This part closes the right side of a tracked vehicle's tub and floors the box above the track. We need 60 a year.

Datum: the wall's outer face, at the rear plate's inner face and the tub floor's underside. X runs forward, Z up.

- The floor ends at X 1196, then rises at 45 degrees to X 1397, Z 201.
- The box floor's underside is at Z 243. It reaches 162 mm outboard up to X 1096.5, then narrows evenly to 10 mm at X 1397.
- The track beneath it reaches Z 171.
- Three 30 mm square cross members pass through at X 339.5, 576.5 and 1046.5, from Z 1.5 to 31.5.
- A drive housing with a 99.9 mm nose passes through at X 93.5, Z 65. Six M6 screws on a 114 mm circle hold it, two of them level with its axis. A 6 mm plate behind the wall takes the drive's load.

Mud and spray strike the outside.

Wall and box floor meet along almost 1.4 m. I make them one sheet with a fold, which saves that weld and leaves no seam there for spray to enter. The part is 1.5 mm mild steel, laser-cut and folded once, with an inner radius of 1.5 mm. The drive's load goes into the plate behind, so the wall needs no extra thickness there.

The cross members get notches open to the lower edge, 31 mm wide. The wall can then be lowered over members that already lie on the floor, with 0.5 mm a side to weld across. The notches end at Z 32.2, 0.7 mm above the tubes. Those gaps are for tubes of exactly 30 mm, but cold-formed tube to EN 10219 may measure 30.5 mm. Notches 30.4 mm wide that end at Z 31.7 would be 0.1 mm too narrow for such a tube and 0.3 mm too low. These leave it 0.25 mm a side and 0.2 mm above.

The housing's opening is 101 mm, about 0.5 mm clear all round, so the thin sheet doesn't locate the drive. The six screw holes are 6.6 mm. The front follows the 45 degree rise, and the box floor tapers with the nose.

The model, in build123d:

```python
"""Right tub side, drawn in the chassis' coordinates, with Y to the left. The brief's datum lies at X -698.5, Y -280, Z 145."""

import math
from build123d import *

LEFT = Vector(0, 1, 0)
sheet = 1.5
hull_rear, hull_front, hull_half = -700, 700, 442
band_low = 388
corner_x = 398
nose_half = 290
tub_half, floor_z, chin_z, rake = 280, 145, 346, 45
inner_rear, inner_front = hull_rear + sheet, hull_front - sheet
tub_floor = floor_z + sheet
rake_x = inner_front - (chin_z - floor_z) / math.tan(math.radians(rake))
sprocket_x = -605
axle_z = 210
cross_xs = (348, -122, -359)
cross = 30
flange_circle = 114
housing_nose = (100, 9)
CLEAR = {3: 3.4, 4: 4.5, 5: 5.5, 6: 6.6, 8: 9, 10: 10.5, 12: 12.5}


def ring(diameter, count, start=45):
    return [(diameter / 2 * math.cos(a := math.radians(start + 360 * k / count)), diameter / 2 * math.sin(a)) for k in range(count)]


def trimmed(corners, point, way):
    """What is left of an outline on one side of a line."""
    kept = []
    for p, q in zip(corners, corners[1:] + corners[:1]):
        here, there = (p - point).dot(way), (q - point).dot(way)
        kept += [p] * (here >= 0) + ([p + (q - p) * (here / (here - there))] if here * there < 0 else [])
    return kept


def folded(facets, thick, metal):
    """Sheet metal through flat facets, on the side "metal" of the first. Each further facet starts with the edge
    that it shares with an earlier one, and is bent there with an inner radius of one thickness."""
    facets = [[Vector(p) for p in corners] for corners in facets]
    normal = Face(Wire.make_polygon(facets[0])).normal_at()
    normals, outlines, bends = [normal * math.copysign(1, normal.dot(Vector(metal)))], [facets[0]], []
    for corners in facets[1:]:
        a, b = corners[:2]
        k = next(k for k, n in enumerate(normals) if all(abs((p - facets[k][0]).dot(n)) < 1e-4 for p in (a, b)))
        along = (b - a).normalized()
        old, new = (sum(f, Vector()) / len(f) - a for f in (facets[k], corners))
        old, new = (along * old.dot(along) - old).normalized(), (new - along * new.dot(along)).normalized()
        angle, closing = old.get_angle(new), new.dot(normals[k]) > 0
        radius = 2 * thick if closing else thick
        setback = radius * math.tan(math.radians(angle / 2))
        start, end = a - old * setback, b - old * setback
        hinge = Axis(start + normals[k] * (radius if closing else -radius), old.cross(new))
        section = Face(Wire.make_polygon([start, end, end + normals[k] * thick, start + normals[k] * thick]))
        bends.append(Solid.revolve(section, angle, hinge))
        outlines[k] = trimmed(outlines[k], start, -old)
        outlines.append(trimmed(corners, a + new * setback, new))
        normals.append(normals[k].rotate(Axis((0, 0, 0), hinge.direction), angle))
    flats = [Solid.extrude(Face(Wire.make_polygon(o)), n * thick) for o, n in zip(outlines, normals)]
    return flats[0].fuse(*flats[1:], *bends).clean()


def make_tub_side():
    """The left wall of the tub, folded out into the floor of the side box."""
    wall = [(x, tub_half, z) for x, z in ((inner_rear, floor_z), (rake_x, floor_z), (inner_front, chin_z), (inner_front, band_low), (inner_rear, band_low))]
    shelf = [(x, y, band_low) for x, y in ((inner_rear, tub_half), (inner_front, tub_half), (inner_front, nose_half), (corner_x, hull_half), (inner_rear, hull_half))]
    with BuildPart() as part:
        add(folded([wall, shelf], sheet, -LEFT))
        with BuildSketch(Plane.XZ.offset(-tub_half)):
            with Locations(*[(x, tub_floor) for x in cross_xs]):
                Rectangle(cross + 1, 2 * cross + 1.4)  # clears tubes of 30.5 mm, which EN 10219 allows
            with Locations((sprocket_x, axle_z)):
                Circle(housing_nose[0] / 2 + 0.5)
                with Locations(*ring(flange_circle, 6, 0)):
                    Circle(CLEAR[6] / 2)
        extrude(amount=sheet, mode=Mode.SUBTRACT)
    return part.part


result = mirror(make_tub_side(), Plane.XZ)
```
